In a servomotor's holding brake, a hub must join the sliding armature to the shaft without play round or along it. Measured rearward from the hub's front face, the shaft's seat is 30.04 mm across and 30 mm long with a key 8 mm wide, the lifted armature's front face lies at 6.7 mm with a 54 mm bore to be guided, and a flat spring 0.8 mm thick, 62 to 104 mm across, is riveted to that face at 90°, 210° and 330° on an 84 mm circle and takes M4 screws at 30°, 150° and 270°; it must be bent by 0.4 mm for a preload of 100 N. A fixed guard surrounds the hub at 111 mm and stands 4.9 mm in front of it, the poles begin at 15 mm with a 54 mm bore, braking torque reaches 48 N m, and 5000 are needed.

A 30.00 mm bore on a 30.04 mm seat makes a press fit, which takes out play in both directions; the broached keyway backs it up. C45 suits both, and the round shape is turned from bar.

The spring's preload comes from two heights. The armature rests on a 60 mm step at 6.7 mm, which puts the spring's front face at 5.9 mm. The flange in front of the spring is only 5.5 mm thick, so the screws draw it down by the missing 0.4 mm.

The flange is 104 mm across, as wide as the spring, and clears the guard by over 3 mm. Three 8.5 mm holes give the rivets' heads room. A 53.92 mm collar guides the armature and ends at 12.7 mm, short of the poles. From there a 44 mm sleeve carries on to the full 30 mm, 5 mm clear of the pole's bore.

The model, in OpenSCAD:

```openscad
// Brake hub. The lifted armature rests on a step, and the screws draw the spring down to the flange below it, which preloads it.

$fn = 192;
eps = 0.01;

LEAD = 0.5;  // lead-in chamfers
INNER_POLE_BORE = 54;
POLE_FACE_AT = 257;
BRAKE_GAP = 0.3;
ARMATURE_T = 8;
SPRING_T = 0.8;
SPRING_PRELOAD = 0.4;
HUB_D = 104;
HUB_FLANGE_T = 5.5;
HUB_SLEEVE_D = 44;
HUB_BORE = 30;
HUB_GUIDE_L = 6;
HUB_REST_D = 60;
RIVET_PCD = 84;
RIVET_ROOM_D = 8.5;
HUB_SCREW_ANGLES = [30, 150, 270];
ARMATURE_RIVET_ANGLES = [90, 210, 330];
ARMATURE_AT = POLE_FACE_AT - BRAKE_GAP - ARMATURE_T;
HUB_REST = HUB_FLANGE_T + SPRING_PRELOAD + SPRING_T;
HUB_AT = ARMATURE_AT - HUB_REST;
HUB_END = 272;
HUB_KEYWAY = 18.3;
HUB_KEYWAY_W = 8.02;

HUB_L = HUB_END - HUB_AT;
HUB_GUIDE_R = INNER_POLE_BORE / 2 - 0.04;
HUB_GUIDE_END = HUB_REST + HUB_GUIDE_L;
HUB_BACK = [
    [HUB_SLEEVE_D / 2 - LEAD, HUB_L],
    [HUB_SLEEVE_D / 2, HUB_L - LEAD],
    [HUB_SLEEVE_D / 2, HUB_GUIDE_END],
    [HUB_GUIDE_R - LEAD, HUB_GUIDE_END],
    [HUB_GUIDE_R, HUB_GUIDE_END - LEAD],
    [HUB_GUIDE_R, HUB_REST],
    [HUB_REST_D / 2, HUB_REST],
    [HUB_REST_D / 2, HUB_FLANGE_T],
    [HUB_D / 2 - LEAD, HUB_FLANGE_T],
    [HUB_D / 2, HUB_FLANGE_T - LEAD]
];
HUB_FRONT = [[HUB_D / 2, LEAD], [HUB_D / 2 - LEAD, 0]];
HUB_INSIDE = [
    [HUB_BORE / 2 + LEAD, 0],
    [HUB_BORE / 2, LEAD],
    [HUB_BORE / 2, HUB_L - LEAD],
    [HUB_BORE / 2 + LEAD, HUB_L]
];

module on_circle(diameter, angles) {
    for (a = angles)
        rotate([0, 0, a])
            translate([diameter / 2, 0, 0])
                children();
}

module flange_hole(d) {
    translate([0, 0, -eps])
        cylinder(d = d, h = HUB_FLANGE_T + 2 * eps);
}

module hub() {
    difference() {
        rotate_extrude()
            polygon(concat(HUB_BACK, HUB_FRONT, HUB_INSIDE));
        translate([0, -HUB_KEYWAY_W / 2, -eps])
            cube([HUB_KEYWAY, HUB_KEYWAY_W, HUB_L + 2 * eps]);
        on_circle(RIVET_PCD, HUB_SCREW_ANGLES)
            flange_hole(4);
        on_circle(RIVET_PCD, ARMATURE_RIVET_ANGLES)
            flange_hole(RIVET_ROOM_D);
    }
}

hub();
```
